Between the table of a welding positioner and its slewing ring sits one part that joins them and sets their distance. Heights are from the top of the ring's inner race.

- Inner race: 392 mm outside, twelve clearance holes for M12 on a 355 circle. The bolts come from below and reach 22 mm beyond the race.
- Outer race: stands still, 466 mm across, its top at -14.
- Table: its machined seat is at +28.5, 450 mm across, round a spigot of 325.9 mm. It has twelve M8 threads on a 418 circle, midway between the M12 bolts and 10.5 mm deep. Nothing may come through the table's face.
- The table must run true, and its 17.5 mm plate must not be pulled out of flat.
- Load: 500 kg, centred 250 mm above the table's face and up to 150 mm off its axis, in any position up to 135 degrees of tilt; turning torque 1,060 Nm.

Welding would pull the table out of flat, so this is a separate ring, screwed on. It is S235, plasma cut and drilled. The back is faced, then bore and register are milled in one set-up, so the table runs true to the race.

The bore is 326 mm and fits the table's spigot with 0.1 mm of play. Underneath, a recess of 392.1 mm, 3 mm deep, fits over the race. That makes the ring 31.5 mm thick at its rim and 28.5 over the race, enough for 22 mm of M12 thread.

Outside it measures 444 mm, room for twelve 9 mm holes on the 418 circle. The M8 screws go up from below. Their heads are 8 mm high, and the rim is 11 mm above the outer race, so they pass with 3 mm to spare. At 135 degrees the load pulls with 3.5 kN and pries with 3.5 × (0.27 + 0.15) = 1.5 kNm, about 1.5 kN on the worst M8, far below its preload.

The model, in OpenSCAD:

```openscad
// Table hub. z = 0 is the rim's underside, 3 mm below the top of the inner race; the table lies on the upper face.

$fn = 96;

LEAD_IN = 0.5;
CRADLE_TOP = -20;
RING_BOLTS = 12;
RING_H = 62;
BALL_PCD = 395;
RACE_GAP = 3;
RING_INNER_PCD = 355;
TABLE_T = 17.5;
TABLE_TOP = 86.5;
TABLE_UNDER = TABLE_TOP - TABLE_T;
HUB_D = 444;
HUB_BORE = 326;
HUB_LIP = 3;
HUB_SEAT = 1.5;
HUB_PLAY = 0.1;
HUB_SCREW_PCD = 418;
HUB_T = TABLE_UNDER + HUB_SEAT - CRADLE_TOP - RING_H + HUB_LIP;
HUB_PILOT_D = BALL_PCD - RACE_GAP + HUB_PLAY;
CLEAR_M8 = 9;
eps = 0.01;

module circle_of(diameter, count, start = 0) {
    for (k = [0 : count - 1])
        rotate([0, 0, start + k * 360 / count])
            translate([diameter / 2, 0, 0])
                children();
}

module hole(d) {
    translate([0, 0, -eps])
        cylinder(d = d, h = HUB_T + 2 * eps);
}

module hub_body() {
    rotate_extrude($fn = 360)
        polygon([
            [HUB_PILOT_D / 2 + LEAD_IN, 0],
            [HUB_D / 2, 0],
            [HUB_D / 2, HUB_T],
            [HUB_BORE / 2 + LEAD_IN, HUB_T],
            [HUB_BORE / 2, HUB_T - LEAD_IN],
            [HUB_BORE / 2, HUB_LIP],
            [HUB_PILOT_D / 2, HUB_LIP],
            [HUB_PILOT_D / 2, LEAD_IN]
        ]);
}

module hub() {
    difference() {
        hub_body();
        circle_of(RING_INNER_PCD, RING_BOLTS)
            hole(12);  // M12
        circle_of(HUB_SCREW_PCD, RING_BOLTS, 180 / RING_BOLTS)
            hole(CLEAR_M8);
    }
}

hub();
```
